Each of a contactor's three vacuum interrupters needs a ring that insulates its fixed end from its moving end, withstands 8 kV impulses with at least 8 mm of air outside, and stays vacuum-tight through brazing and service. From its upper end face as datum, that face takes a copper cap's rim, 27 mm inside and 29 mm outside, and within it a shield's rim of 26.8 mm; the shield hangs 10 mm down at 20 mm diameter and is at the cap's potential, while a bellows, 30 mm outside and 23 mm inside, closes the lower end at the opposite potential, and the open contact gap is 2 mm. A plastic sleeve is glued round the outside, its bore 31.25 mm at 3.5 mm below the datum and narrowing to 31.07 mm over the next 10.5 mm; yearly need is 15,000.

Alumina insulates, survives the brazing furnace and lets no gas through. A plain tube presses and fires without undercuts.

**Length, 14 mm.** Outside, this exceeds the 8 mm of air required. Inside, it leaves 4 mm between the shield's end and the bellows, twice the contact gap.

**Wall, 4 mm.** From 23 mm bore to 31 mm outside, less the 0.3 mm chamfers, each end offers a land 3.4 mm wide. The upper one holds the shield's rim and the cap's rim side by side; the lower one takes the bellows. Strength does not set the wall: air pressure gives only 0.101 x 15.5 / 4 = 0.4 MPa of compression.

**Finishing.** Firing shrinkage commonly scatters by about 1%, or 0.3 mm on this diameter, while the sleeve leaves as little as 0.07 mm. The outside is therefore ground. The ends are ground flat for the braze and metallised, because ordinary braze does not wet bare alumina.

The part in CadQuery (millimetres):

```python
"""Insulator ring. Its lower end is at Z = 0 and the datum, its upper end face, at Z = 14; RING_Z holds the ends' heights in the contactor."""

import cadquery as cq

RING_D, RING_BORE, RING_Z = 31, 23, (13.5, 27.5)

result = (
    cq.Workplane("XY")
    .circle(RING_D / 2)
    .circle(RING_BORE / 2)
    .extrude(RING_Z[1] - RING_Z[0])
    .edges("%CIRCLE")
    .chamfer(0.3)
)
```
